We need the cross members of the welded base under a 1.5 t wafer grinder. Two side beams run front to rear, of mild steel tube 80 × 80 mm. Their facing walls are 600 mm apart and their tops are level. One part should serve four places, with its middle line 60, 900, 1,400 and 1,640 mm from the cabinet's front.

The machine's castings and feet bear on the side beams. Your part keeps those apart and carries leak trays, which lie flat across the base, and a vacuum pump of 14 kg, shared by the members at 1,400 and 1,640. M6 screws and studs reach 6.5 mm below the top face. They stand 170 mm left and right of the machine's middle, 22 mm before and behind the middle line at 900, only behind it at 1,400 and only before it at 1,640. The machine stands in a clean room. We build 160 of these a year.

The trays must lie flat, so the member has the same height as the side beams. I use square tube 80 × 80 × 6 in S235, sawn to 600 mm and welded between them. It is powder-coated with the finished base, to keep rust out of the clean room. The coating doesn't reach the tube's inside, though, and eight of a base's sixteen threads take no screw: four at 60 mm, two at 1,400 and two at 1,640. As drawn they stay open to bare steel. Before the trays go on, each must be closed with an M6 × 5 set screw in sealant, no higher than the top face.

Strength doesn't set the section. Each pump mount carries 14 × 9.81 / 4 = 34 N at 130 mm from the tube's end. That is 4.5 N m on a section modulus of about 33,000 mm³ at the threads, or 0.1 MPa.

The 6 mm wall is useful for the threads. An M6 gets a full diameter of engagement in it, and nobody has to hold a nut inside a closed tube.

All four threads, at ±170 and ±22 mm, are in every piece, although some places use two or none. The pattern is symmetrical, so with its threads on top a member fits any of the places, either end first.

CAD program (CadQuery, mm):

```python
"""Base cross."""

import cadquery as cq

BASE_X = 340
BASE_W = 80
BASE_H = 80
BASE_WALL = 6
PUMP_RAIL_X = 170
CROSS_HOLE_Y = 22

length = 2 * BASE_X - BASE_W

bore = (
    cq.Workplane("XY")
    .box(length, BASE_W - 2 * BASE_WALL, BASE_H - 2 * BASE_WALL)
    .edges("|X")
    .fillet(BASE_WALL)
)

holes = (
    cq.Workplane("XY")
    .rarray(2 * PUMP_RAIL_X, 2 * CROSS_HOLE_Y, 2, 2)
    .circle(6 / 2)
    .extrude(BASE_H / 2)
)

result = (
    cq.Workplane("XY")
    .box(length, BASE_W, BASE_H)
    .edges("|X")
    .fillet(2 * BASE_WALL)
    .cut(bore)
    .cut(holes)
)
```
